- Holds a mower's front wheel and lets it trail round a swivel.
- Datum: the ground on the swivel axis.
- The wheel is 76 mm across and 50 mm wide, and its edges are rounded to 17 mm. Its 6 mm steel axle lies 38 mm up and 12 mm behind the swivel.
- An 8 mm steel stem with a 12 mm head turns with this part. It runs in two ball bearings, the lower of which begins 92 mm up. That bearing's inner ring is 10.6 mm across and must be the only part of it that is touched.
- It turns endlessly inside a room of 51 mm radius.
- Upward load 140 N: rather more than half the mower's weight, three times over for jolts.
- Wet grass, sand. 30,000 a year.

Stiffness under 140 N, in a piece that is always wet, leads to PA6-GF30, moulded with the legs hollow from above so that their walls stay between 2.5 and 3 mm.

The legs stand 25.8 mm from the middle at the axle, leaving the wheel 0.8 mm on each side. Their draft brings them closer higher up: 20 mm above the axle, where the wheel's flat side ends, they still leave it over 0.5 mm. Legs at 25.4 mm would leave under 0.2 mm there. That is too little, as the fork's gap and the wheel's width can each be 0.2 mm out, and sand gets in. Their outer faces are at 38 mm, and the farthest corner sweeps about 47 mm. Each leg holds the axle in two walls, so the axle cannot tilt.

The crown is 3.5 mm thick, 4 mm over the wheel. Beside the stem's boss it would see 70 × 24 / (38.7 × 3.5² / 6) = 21 MPa without the rib that runs across it. With that rib, 2.5 mm thick and 5 mm high, the section has 370 mm⁴ about an axis 2.1 mm up. The crown's underside then sees 70 × 24 × 2.1 / 370 = 10 MPa, and the rib's crest 70 × 24 × 6.4 / 370 = 29 MPa in compression. Wet PA6-GF30 bears about 100 MPa.

The stem is pressed into a 7.94 mm bore, 12 mm long, with its head under the crown, so the fork cannot drop off when the mower is lifted. For its last millimetre the boss narrows to 10.5 mm and meets only the bearing's inner ring.

The model, in FreeCAD:

```python
"""Caster fork."""

import math
import FreeCAD as App
import Part
from FreeCAD import Vector

RIB_DRAFT = 0.6
THIN = 2.5
COVE, THIN_COVE, ROOT_COVE = 1.5, 1.2, 0.8  # inside corners of walls, of thin walls, and at the roots of ribs
CASTER_X = 285
CASTER_R = 38
CASTER_AXLE_D = 6
FORK_Y = (25.8, 38)
STEM_X = 297
STEM_D = 8
CROWN_Z = 80
ARM_HUB_Z = 92


def outline(corners, inset=0.0):
    """The face inside rounded corners (x, z, radius), anticlockwise, moved in by inset."""
    points, bends, edges = [Vector(x, 0, z) for x, z, _ in corners], [], []
    for k, (p, (_, _, r)) in enumerate(zip(points, corners)):
        a, b = (p - points[k - 1]).normalize(), (points[(k + 1) % len(points)] - p).normalize()
        p = p + Vector(-a.z - b.z, 0, a.x + b.x) * (inset / (1 + a.dot(b)))
        r = max(r - inset, 0)
        half_turn = a.getAngle(b) / 2
        run = r * math.tan(half_turn)
        bends.append((p - a * run, p + (b - a).normalize() * (r / math.cos(half_turn) - r), p + b * run, r))
    for (a, mid, b, r), following in zip(bends, bends[1:] + bends[:1]):
        if r:
            edges.append(Part.Arc(a, mid, b).toShape())
        edges.append(Part.LineSegment(b, following[0]).toShape())
    return Part.Face(Part.Wire(edges))


def lean(height, draft=RIB_DRAFT):
    return abs(height) * math.tan(math.radians(draft))


def prism(y0, y1, z0, z1):
    """A long block from y0 to y1 at z0, drawn up or down to z1 and narrowing by its draft."""
    s = lean(z1 - z0)
    points = [Vector(-50, y0, z0), Vector(-50, y1, z0), Vector(-50, y1 - s, z1), Vector(-50, y0 + s, z1)]
    return Part.Face(Part.makePolygon(points + points[:1])).extrude(Vector(100, 0, 0))


def across(corners, y0, y1, inset=0.0):
    """A side view (x, z, radius) drawn across from y0 to y1."""
    return outline(corners, inset).translated(Vector(0, y0, 0)).extrude(Vector(0, y1 - y0, 0))


def rib(half_length, t, z0, z1):
    """A rib along y, t thick at its root z0."""
    wires = []
    for z in (z0, z1):
        x, y = t / 2 - lean(z - z0), half_length - lean(z - z0)
        points = [Vector(-x, -y, z), Vector(x, -y, z), Vector(x, y, z), Vector(-x, y, z)]
        wires.append(Part.makePolygon(points + points[:1]))
    return Part.makeLoft(wires, True, True)


trail, top, (inner, outer) = CASTER_X - STEM_X, CROWN_Z + 3.5, FORK_Y
side = [(trail - 15, top + 5, 0), (trail - 10.5, CASTER_R - 11, 10), (trail + 9, CASTER_R - 11, 10), (14, top + 5, 0)]
fork = across(side, -50, 50).common(prism(-outer - 0.5, outer + 0.5, top, 20))

# Room for the wheel
half_room = inner - 0.5 + lean(top - 20)
room = prism(-half_room, half_room, 20, CROWN_Z)
room = room.makeFillet(COVE, [e for e in room.Edges if e.Length > 99 and e.CenterOfMass.z > CROWN_Z - 0.01])

# Pockets in the arms, open at the top
pocket = across(side, 0, 50, THIN).common(prism(inner + 2.5, outer - 2.5, top + 2, 20))
pocket = pocket.makeFillet(THIN_COVE, [
    e for e in pocket.Edges
    if abs(e.Vertexes[0].Y - e.Vertexes[-1].Y) < 2 and e.CenterOfMass.z < top + 1.9
])
fork = fork.cut(room).cut(pocket).cut(pocket.mirror(Vector(0, 0, 0), Vector(0, 1, 0)))

# Stem post, with a narrower tip, and the rib across the crown
shoulder = ARM_HUB_Z - 1
post_r, tip_r = (STEM_D + 7) / 2, (STEM_D + 2.5) / 2
profile = [
    Vector(0, 0, top),
    Vector(0, post_r + lean(shoulder - top), top),
    Vector(0, post_r, shoulder),
    Vector(0, tip_r + lean(ARM_HUB_Z - shoulder), shoulder),
    Vector(0, tip_r, ARM_HUB_Z),
    Vector(0, 0, ARM_HUB_Z),
]
post = Part.Face(Part.makePolygon(profile + profile[:1])).revolve(Vector(0, 0, 0), Vector(0, 0, 1), 360)
fork = fork.multiFuse([post, rib(inner, THIN, top, top + 5)]).removeSplitter()
fork = fork.makeFillet(ROOT_COVE, [
    e for e in fork.Edges
    if all(abs(v.Z - top) < 0.01 and abs(v.X) < 8 and abs(v.Y) < inner + 0.1 for v in e.Vertexes)
])

# Bores for the stem and the axle
fork = fork.cut(Part.makeCylinder((STEM_D - 0.06) / 2, ARM_HUB_Z - CROWN_Z, Vector(0, 0, CROWN_Z)))
fork = fork.cut(Part.makeCylinder((CASTER_AXLE_D + 0.1) / 2, 100, Vector(trail, -50, CASTER_R), Vector(0, 1, 0)))

result = fork
Part.show(result)
```
